We need the cross beam under the front of a small delivery van's nose, 200 a year. Measure x from the van's centre line and z from the floor.

It lies across two frame rails, 40 mm wide, centred at x = ±280 with their tops at z = 550, and is welded to them. Its own top must be at z = 590. There it carries a 2 mm floor and two 5 mm steel soles, each held by an M8 bolt from above at x = ±236, with the nut underneath. Fender clips are held on top at x = ±380 by 4.8 mm tapping screws.

In a pothole each bolt brings 400 N. Somebody leaning on a fender brings 200 N to a clip. The underside sees road spray.

The rails and the deck leave exactly 40 mm of height, so I take 40 x 40 x 2 mm square tube in S235, sawn, drilled and coated after welding. It is 820 mm long, which leaves 30 mm beyond each clip screw.

Strength isn't the issue. 400 N acting 44 mm from a rail's middle gives 17.6 N m, and 200 N on a clip, 100 mm outside the rail's middle, gives 20 N m. That is under 12 MPa even if the holes halved the section modulus of 3,470 mm³.

Clamping is. An M8 bolt drawn through a hollow tube would squeeze its walls together. The top wall therefore has a 9 mm hole and the bottom one 14.5 mm, so a 14 mm sleeve passes through the bottom and bears under the top wall. The bolt then clamps that wall alone. At x = ±236 the nut has 24 mm from its centre to the rail's side.

The clip screws cut their thread in 3.8 mm pilot holes, drilled through the top wall only.

CAD program (build123d, mm):

```python
"""Front nose beam."""

from build123d import *

TUBE = 40
TUBE_WALL = 2
PILOT = 3.8
CRUSH_SLEEVES = {6: 10, 8: 14}  # thread and outside: a bolt through a tube clamps one wall on a sleeve that passes through the other
FENDER_CLIP_X = 380
SOLE_BOLT_X = 236


def rod(d, start, way, length):
    return Solid.make_cylinder(d / 2, length, Plane(start, z_dir=way))


FACES = {"top": (0, 0, 1), "bottom": (0, 0, -1), "near": (0, -1, 0), "far": (0, 1, 0)}


def box_tube(length, w=TUBE, h=TUBE, wall=TUBE_WALL, d=PILOT, bolts=(), **pilots):
    """Box section along x, about its middle. Pilot holes go through the wall that is named, bolt holes through top and bottom."""
    with BuildPart() as tube:
        with BuildSketch(Plane.YZ):
            RectangleRounded(w, h, 2 * wall)
            RectangleRounded(w - 2 * wall, h - 2 * wall, wall, mode=Mode.SUBTRACT)
        extrude(amount=length / 2, both=True)
        for face, spots in pilots.items():
            add([rod(d, (x, 0, 0), FACES[face], max(w, h)) for x in spots], mode=Mode.SUBTRACT)
        for x in bolts:
            add([rod(9, (x, 0, 0), (0, 0, 1), h), rod(CRUSH_SLEEVES[8] + 0.5, (x, 0, 0), (0, 0, -1), h)], mode=Mode.SUBTRACT)
    return tube.part


def both(*xs):
    return [s * x for x in xs for s in (1, -1)]


result = box_tube(2 * FENDER_CLIP_X + 60, top=both(FENDER_CLIP_X), bolts=both(SOLE_BOLT_X))
```
